A hobby servo needs a name label on its top face. It goes into a recess 10.9 mm long, 16.2 mm wide and 0.3 mm deep, with 0.3 mm corners. A round pad, 4.2 mm across, intrudes into one of the 16.2 mm sides: its centre lies on the recess's centreline, 1.1 mm outside that side.

The face is glass-filled nylon. Expect fingers, fuel, grease and damp. Labels are applied by hand, 100,000 a year, and must not stand above the recess, where they would be peeled off.

Hand placing needs some room, so the outline stays 0.2 mm inside the recess all round: 10.5 × 15.8 mm. On the side with the pad I cut a bite of 2.3 mm radius about the pad's centre, which keeps the same gap. The bite also shows which way round the label goes.

PET film stands up to grease and damp better than paper. With its adhesive it is 0.1 mm thick, so it lies 0.2 mm below the rim and no edge is offered to a fingernail. The corners are rounded to 0.3 mm, since sharp ones lift first. One die cuts the whole outline in one stroke.

The model, in CadQuery:

```python
"""Label."""

import cadquery as cq

OUTPUT_X = 10.0
OUTPUT_CENTRES = 11.2
MIDDLE_X = OUTPUT_X - OUTPUT_CENTRES
PLATFORM_X = -14.0
PLATFORM_W = 17.8
FRAME_L, FRAME_RIM = 12.5, 0.8
PAD_D = 4.2
LABEL_T, LABEL_GAP, LABEL_R = 0.1, 0.2, 0.3

pad = cq.Workplane("XY").center(MIDDLE_X, 0).circle(PAD_D / 2 + LABEL_GAP).extrude(LABEL_T)

label = (
    cq.Workplane("XY")
    .center(PLATFORM_X + FRAME_L / 2, 0)
    .rect(FRAME_L - 2 * (FRAME_RIM + LABEL_GAP), PLATFORM_W - 2 * (FRAME_RIM + LABEL_GAP))
    .extrude(LABEL_T)
    .edges("|Z")
    .fillet(LABEL_R)
    .cut(pad)
)

result = label
```
